- Six low pads lie in a ring on the middle panel of a walking floor, glued to it. Each lies in front of the pointed end of a fabric boot, so that a shoe sliding outward meets the pad before the boot's edge.
- Datum: the middle of the panel. Each pad points outward along its own radius.
- The panel is a regular hexagon, 286 mm from the datum to each side. Each pad points 6.6° away from square to the side before it. The next panel begins 2 mm further out and must lift out on its own.
- The boot's edge, 22 mm high with its cloth, begins about 303 mm from the datum.
- Neighbouring pads point 47° and 73° apart by turns.
- Countersunk panel screws, 13 mm across, sit 220 mm from the datum, midway between the closer pairs. They must stay free.
- People step on the pads: 900 N.
- Dry, indoors.
- Yearly need: 60.

A pad that lies flat on the floor sees pressure, and a sideways push where a shoe meets it. Even 900 N sideways puts only 0.06 MPa on its 140 cm² of glue, so a plain piece of 12 mm plywood is strong enough. At that height it is a little over half as high as the boot's edge behind it. But a square step of 12 mm can trip people, so the top edge has a bevel 6 mm high and 12 mm long, which leaves 6 mm upright below it. It runs all round, as a shoe that comes in past the boot can meet the outer end too.

The pad runs from 145 to 280 mm from the middle, which leaves about 23 mm to the boot. An end at 285 mm would be too long for the panel: one outer corner would overhang the panel's side by 3 mm and reach just over the next panel, which then couldn't be lifted on its own. At 280 mm that corner stays 2 mm inside the panel's side. The width of 104 mm is set by what lies beside it. The panel screws sit 87 mm from the pad's centreline, so about 29 mm stay free next to each head. At the inner ends the closer pads remain 22 mm apart.

The corners have a 4 mm radius. With no holes or handed features, all six are the same piece, routed from sheet.

The model, in OpenSCAD:

```openscad
// Boot flap.

$fn = 96;

eps = 1;

t = 12;
x0 = 145;
x1 = 280;  // with an end at 285, a corner would hold down the next panel
y0 = -52;
y1 = 52;
radius = 4;

// round the top edge, so that the pad doesn't trip people
bevel_height = 6;
bevel_length = 12;

module oblong(x0, x1, y0, y1, radius) {
    offset(r = radius)
        offset(delta = -radius)
            translate([x0, y0])
                square([x1 - x0, y1 - y0]);
}

// How far the bevel planes stand outside the outline at height z
function spread(z) = (t - bevel_height - z) * bevel_length / bevel_height;

// The space under the four bevel planes, past both faces of the sheet
module under_bevels() {
    size = [x1 - x0, y1 - y0];
    low = size + 2 * spread(-eps) * [1, 1];
    high = size + 2 * spread(t + eps) * [1, 1];
    translate([(x0 + x1) / 2, (y0 + y1) / 2, -eps])
        linear_extrude(height = t + 2 * eps, scale = [high.x / low.x, high.y / low.y])
            square(low, center = true);
}

intersection() {
    linear_extrude(height = t)
        oblong(x0, x1, y0, y1, radius);
    under_bevels();
}
```
